In a 12 mm pneumatic cylinder, this front half of a split piston passes the push to the rod and backs the cushion of the outward stroke. Take its front face as the datum; it bears on the shoulder of a 5.96 mm rod, whose 3.47 mm stub passes through.

The cushion, with a 6.85 mm hole and 11.4 mm outside, rests on this part 2 mm behind the datum and brings about 530 N, on pads around 10.25 mm in diameter. A return spring, 7.3 mm inside, ends 0.6 mm in front of that rest and needs centring. Behind, at 3.8 mm, the rear half presses with a 6.85 mm hub and about 667 N, round which sits a 9.5 × 7 mm magnet. A guide ring, 10 × 12 × 5 mm, starts at 2.8 mm and needs support for its first millimetre. The guide ring alone may touch the bore. Make 10,000 yearly.

Three diameters do the work, so I turn it from 6061-T6 bar: land, flange and bore in one chucking, so that they run true, and the collar in a second.

The collar is 7 mm across and 2 mm long. It grips the cushion's hole by 0.15 mm, and its upper part centres the spring with 0.15 mm a side. The bore is 3.5 mm, countersunk to 4.1 mm at the front to clear the corner under the rod's shoulder.

The flange is 11.6 mm, which backs the whole cushion and stays 0.2 mm off the bore. It is 0.8 mm thick. Even if all 530 N hung outside the land, the shear would be 530 / (π × 10 × 0.8) = 21 MPa. Behind it a 10 mm land, 1 mm long, carries the guide ring, and its flat end shuts the magnet in. The hub backs only the middle, so flange and land bend together, 1.8 mm thick, and most at the collar's foot. From the pads the lever is (10.25 - 7) / 2 = 1.625 mm, and the stress 6 × 530 × 1.625 / (π × 7 × 1.8²) = 73 MPa. That governs, not the shear, and is about a quarter of the alloy's yield strength of some 275 MPa.

CAD program (CadQuery, mm):

```python
"""Piston disc. The collar meets the rod's shoulder, and centres buffer and spring; the flange backs the buffer; the land carries the guide ring."""

import cadquery as cq

CHAMFER = 0.3  # lead-in of inner bores and ends
EDGE_BREAK = 0.1
STUB_D = 3.5
MAGNET_LENGTH = 3
FLANGE_D = 11.6  # backs the buffer to within 0.2 of the bore, and the guide ring keeps it off
FLANGE = 0.8
COLLAR_D = 7
COLLAR = 2
GUIDE_BORE = 10
GUIDE_LENGTH = 5
GUIDE_LAND = (GUIDE_LENGTH - MAGNET_LENGTH) / 2
DISC_LENGTH = COLLAR + FLANGE + GUIDE_LAND


def half_section(*corners):
    """The half section of a round piece, from corners given as (diameter, z)."""
    return cq.Workplane("XZ").polyline([(d / 2, z) for d, z in corners]).close()


flange_end = COLLAR + FLANGE
outside = half_section(
    (0, 0), (COLLAR_D - 2 * CHAMFER, 0), (COLLAR_D, -CHAMFER), (COLLAR_D, -COLLAR),
    (FLANGE_D - 2 * EDGE_BREAK, -COLLAR), (FLANGE_D, -COLLAR - EDGE_BREAK), (FLANGE_D, -flange_end), (GUIDE_BORE, -flange_end),
    (GUIDE_BORE, -DISC_LENGTH + CHAMFER), (GUIDE_BORE - 2 * CHAMFER, -DISC_LENGTH), (0, -DISC_LENGTH))
disc = (
    outside.revolve(360, (0, 0, 0), (0, 1, 0))
    .faces(">Z").workplane(origin=(0, 0, 0))
    .cskHole(STUB_D, STUB_D + 2 * CHAMFER, 90)
)

result = disc
```
